- Seals the rod of an air cylinder against 10 bar and wipes dirt off it as it returns.
- Rod: 12 mm f8, ground, sliding at up to 1 m/s over 100 mm.
- Datum: the outer end of the housing, depths inward.
- Housing seat: 22 mm across, 10 mm deep, with a 0.5 mm chamfer at its mouth and a groove 24.2 mm across from 2.5 to 4.5 mm.
- Behind the seat a shoulder leaves a 12.6 mm hole; the air comes from there.
- It goes in by hand from outside, without loose rings or screws.
- Greased once for life; -10 to +60 °C.
- 6,000 pieces yearly.

One ring can do both jobs if it has a lip at each end. It is injection-moulded in polyurethane, 92 Shore A, which is tough enough for a wiping edge and stiff enough to hold itself in the groove.

Toward the air it is a U-cup, whose two lips are spread by pressure onto rod and housing. Outside, a wiping lip ends level with the housing. Both rod lips stand 0.35 mm into the rod when free, so the wiper keeps contact if pressure twists the ring. Between them the ring clears the rod by 0.1 mm.

At 10 bar the air pushes it outward with 267 mm² x 1 = 267 N. A bead 24 mm across takes that on a square face: 72 mm² of contact, 3.7 MPa. The bead's inner side slopes, so the ring snaps in. The mould parts on this bead, away from the lips that seal on the rod.

At 9.5 mm long it leaves 0.5 mm before the shoulder.

The model, in OpenSCAD:

```openscad
// Rod seal.

$fn = 96;

SEAL_SEAT_D = 22;
BEAD_GROOVE_D = 24.2;
BEAD_GROOVE_AT = 2.5;
BEAD_GROOVE_W = 2;
EDGE = 0.3;
ROD_D = 12;
LIP_PRESS = 0.35;  // how far a free lip stands into the face that it seals
LIP_W = 0.9;       // and its thickness
SEAL_RELIEF = 0.1;
ROD_SEAL_L = 9.5;
ROD_SEAL_FACE = 1;
ROD_SEAL_HEEL = 6;
ROD_LIP_ROOT = 7;

// Wiper lip at z = 0, a retaining bead outside, and a U-cup toward the air.
module rod_seal_section() {
    rod = ROD_D / 2;
    seat = SEAL_SEAT_D / 2;
    bead = BEAD_GROOVE_D / 2 - SEAL_RELIEF;
    middle = (rod + seat) / 2;
    polygon([
        [rod - LIP_PRESS, 0],
        [rod + LIP_W - LIP_PRESS, 0],
        [rod + 2 * LIP_W, ROD_SEAL_FACE],
        [seat - EDGE, ROD_SEAL_FACE],
        [seat, BEAD_GROOVE_AT],
        [bead, BEAD_GROOVE_AT],
        [bead, BEAD_GROOVE_AT + LIP_W],
        [seat, BEAD_GROOVE_AT + BEAD_GROOVE_W],
        [seat + LIP_PRESS, ROD_SEAL_L],
        [seat + LIP_PRESS - LIP_W, ROD_SEAL_L],
        [middle + LIP_W, ROD_SEAL_HEEL],
        [middle - LIP_W, ROD_SEAL_HEEL],
        [rod - LIP_PRESS + LIP_W, ROD_SEAL_L],
        [rod - LIP_PRESS, ROD_SEAL_L],
        [rod + SEAL_RELIEF, ROD_LIP_ROOT],
        [rod + SEAL_RELIEF, ROD_SEAL_FACE]
    ]);
}

rotate_extrude() rod_seal_section();
```
